Two cranked arms lift a parcel robot's tray about a low shaft. This piece is the upper part of one arm. With the tray level it stands upright, and sizes are taken from the shaft's axis.

The arm's lower part is a 20 mm square steel tube that leans 54 degrees from the vertical. Its centreline meets this piece's at 73 mm across and 53 mm up. The tray's underside is at 110 mm and must not rest on this piece. A 3 mm steel rail, which carries the tray, is welded flat to its outer side between 61 and 104 mm up. The arm passes through a deck slot 34 mm wide. If a small 15 kg parcel lies far back and to one side, one arm alone takes 31 N m of bending here. The yearly number is 400.

The piece joins one tube and carries a welded plate, so the same 20 mm square tube in S235 is the natural choice: its faces line up at the elbow and give the rail a flat seat. It needs only sawing, then welding and powder coating with the arm.

The elbow turns by 54 degrees, so the lower end is mitred at 27. With the same angle on its neighbour, the two cut faces match all round. The upper end is square and stops 2 mm below the tray, which leaves the load to the rail. That makes the piece 55 mm long on its centreline.

A 2 mm wall gives a section modulus of about 720 mm³ with the rounded corners. At 31 N m that is 31,000 / 720 = 43 MPa, well under the 235 MPa yield even if one arm takes everything, and it leaves a margin for the welds.

The model, in CadQuery:

```python
"""Arm riser. The origin is at the elbow, where the two centrelines meet, 73 across and 53 up from the shaft's axis; z runs up, and x away from the shaft."""

from math import cos, radians, sin, tan
import cadquery as cq

DECK_TOP = 190
REST_H = 30
TILT = 54
PIVOT_Z = 110
TRAY_N = DECK_TOP + REST_H - PIVOT_Z
TUBE = 20
TUBE_WALL = 2
TUBE_R = 3
RISER_A = 73
RISER_GAP = 2
ELBOW = RISER_A / sin(radians(TILT))
RISER_L = TRAY_N - RISER_GAP - ELBOW * cos(radians(TILT))


def square_bar(size, radius, start, end):
    return (
        cq.Workplane("XY")
        .workplane(offset=start)
        .rect(size, size)
        .extrude(end - start)
        .edges("|Z")
        .fillet(radius)
    )


def square_tube(start, end):
    outer = square_bar(TUBE, TUBE_R, start, end)
    bore = square_bar(TUBE - 2 * TUBE_WALL, TUBE_R - TUBE_WALL, start, end)
    return outer.cut(bore)


# Everything below the mitre plane through the elbow
mitre_drop = TUBE * tan(radians(TILT / 2))
below_mitre = (
    cq.Workplane("XZ")
    .polyline([(-TUBE, mitre_drop), (TUBE, -mitre_drop), (TUBE, -2 * TUBE), (-TUBE, -2 * TUBE)])
    .close()
    .extrude(TUBE, both=True)
)

result = square_tube(-TUBE, RISER_L).cut(below_mitre)
```
